- Carries one wheel under a pool robot. The user turns it by hand to set the course, and it must stay where it is set.
- Datum: the pool floor, on the steering axis.
- Wheel: 40 mm diameter, 14 mm over its hub, on a 4 x 20 mm stainless pin with one end knurled to 4.3 mm, 20 mm up.
- Post above: lower face at 45.5 mm; bore 9.4 mm, narrowing by 0.5° a side up to its top at 64 mm.
- A collar above the post has a 6.55 mm square hole and takes a 3.5 x 13 mm tapping screw.
- Notched rib at 42 to 47 mm height: notches 23.7 mm from the axis, lands at 23 mm, 4° apart, two each side of centre.
- Clear radius 29.5 mm, roof at 47 mm. Two of the four posts, with their forks, sit 0.8 mm higher under the same roof.
- Load: 38 N upward, on the poolside. Chlorinated water.
- 240,000 a year.

Stem, fork and detent can be one piece if the material slides and springs, so I mould it in acetal. The axle lies straight under the stem. With no trail, the floor's push has no lever to steer the wheel.

The detent is an arm 2 mm thick and 16 mm long beside the crown, with a pointed nose. Between notches it bends 0.7 mm, a strain of 1.5 × 2 × 0.7 / 16² = 0.8%. In a notch it is relaxed, so it doesn't creep.

The 3.5 mm crown bears on the post's face. The stem is 9 mm, with 0.2 mm of play a side, and ends in a 6.4 mm square that turns the collar with it. Its pilot hole takes the screw.

The cheeks are about 3 mm thick and leave some 15 mm for the hub. Their 3.92 mm holes grip the pin, one of them by its knurl. One slide cores both in line; the rest draws along the stem.

The model, in build123d:

```python
"""Castor fork."""

from functools import cache
from math import radians, tan
from build123d import *

WALL = 3
DRAFT, RIB_DRAFT = 1, 0.5
AXES = (0, 90, 180, 270)
CASTOR_POST_Z = 64
WHEEL_D, WHEEL_W, AXLE_D = 40, 13, 4
FORK_W, FORK_L, FORK_Z, CROWN_Z, CROWN_T = 21, 28, 13, 45.5, 3.5
STEM_D = 9
STEM_Z = 66.3
STEM_FLAT = 3.2
DETENT_R = 23.7
PAWL_L = 16
PAWL_T = 2
PAWL_Y = 20
PAWL_NOSE = 2
CROWN_UNDER_Z = CROWN_Z - CROWN_T


def turned_to(angles, radius=0, z=0):
    """Places round the z axis, each with its x pointing outward."""
    return [Rot(0, 0, angle) * Pos(radius, 0, z) for angle in angles]


def drafted(sketch, z0, z1, angle=DRAFT):
    """The outline at height z0, drawn out to z1; it narrows on the way by the draft angle."""
    with BuildPart() as prism:
        extrude(sketch, amount=abs(z1 - z0), dir=(0, 0, 1 if z1 > z0 else -1))
        if angle:
            draft([side for side in prism.faces() if abs(side.normal_at().Z) < 0.5], Plane.XY, angle if z1 > z0 else -angle)
    return prism.part.moved(Location((0, 0, z0)))


def turned(*points):
    """The (radius, z) outline, revolved about z."""
    with BuildPart() as body:
        with BuildSketch(Plane.XZ):
            with BuildLine():
                Polyline(*points, close=True)
            make_face()
        revolve(axis=Axis.Z)
    return body.part


def peg(d, z0, z1, angle=DRAFT):
    """A boss or core pin that is d across at z0 and narrows toward z1."""
    return turned((0, z0), (d / 2, z0), (d / 2 - abs(z1 - z0) * tan(radians(angle)), z1), (0, z1))


def bore(d, z0, z1, lead=0.4, angle=RIB_DRAFT):
    """A hole from its mouth at z0 to z1, with a lead-in; a seat that grips has no draft angle."""
    end = d / 2 - abs(z1 - z0) * tan(radians(angle))
    return turned((0, z0), (d / 2 + lead, z0), (d / 2, z0 + (lead if z1 > z0 else -lead)), (end, z1), (0, z1))


def oblong(width, length, radius=0, at=(0, 0)):
    with BuildSketch() as outline:
        with Locations(at):
            RectangleRounded(width, length, radius) if radius else Rectangle(width, length)
    return outline.sketch


def pawl_nose():
    """The corners of a pawl's nose on +y."""
    half = PAWL_NOSE / 2
    return [(half, PAWL_Y - PAWL_T), (half, DETENT_R - half), (0, DETENT_R), (-half, DETENT_R - half), (-half, PAWL_Y)]


@cache
def make_castor_fork():
    outline, root = oblong(FORK_W, FORK_L), -PAWL_L - WALL
    with BuildSketch() as pawl:  # it bends only between two notches, so it doesn't creep
        Polygon(*pawl_nose(), (root, PAWL_Y), (root, PAWL_Y - 4), (1 - FORK_W / 2, 6), (1 - FORK_W / 2, FORK_L / 2 - 2.5),
                (-PAWL_L, PAWL_Y - PAWL_T - 2), (-PAWL_L, PAWL_Y - PAWL_T), align=None)
        fillet(pawl.vertices().group_by(Axis.X)[0], 1.5)
        fillet(pawl.vertices().sort_by_distance((-PAWL_L, PAWL_Y - PAWL_T, 0))[0], 0.8)
    with BuildPart() as fork:
        add(drafted(outline, CROWN_UNDER_Z, CROWN_Z, RIB_DRAFT))
        add(drafted(outline, CROWN_UNDER_Z, FORK_Z, RIB_DRAFT))
        fillet(fork.edges().filter_by(Axis.X).group_by(Axis.Z)[0], 9)
        fillet(fork.edges().filter_by(Axis.X).group_by(Axis.Z)[-1], 2)
        add(drafted(oblong(WHEEL_W + 2.2, 2 * FORK_L), FORK_Z - 1, CROWN_UNDER_Z, RIB_DRAFT), mode=Mode.SUBTRACT)
        add(drafted(pawl.sketch, CROWN_UNDER_Z, CROWN_Z, RIB_DRAFT))
        add(peg(STEM_D, CROWN_Z, STEM_Z, RIB_DRAFT))
        with Locations(*turned_to(AXES, STEM_FLAT, CASTOR_POST_Z)):
            Box(2, STEM_D, 5, align=(Align.MIN, Align.CENTER, Align.MIN), mode=Mode.SUBTRACT)
        add(bore(2.9, STEM_Z, CROWN_Z - 0.5), mode=Mode.SUBTRACT)
        with Locations(Pos(0, 0, WHEEL_D / 2) * Rot(0, 90, 0)):
            Cylinder(AXLE_D / 2 - 0.04, FORK_W + 2, mode=Mode.SUBTRACT)
    return fork.part


result = make_castor_fork()
```
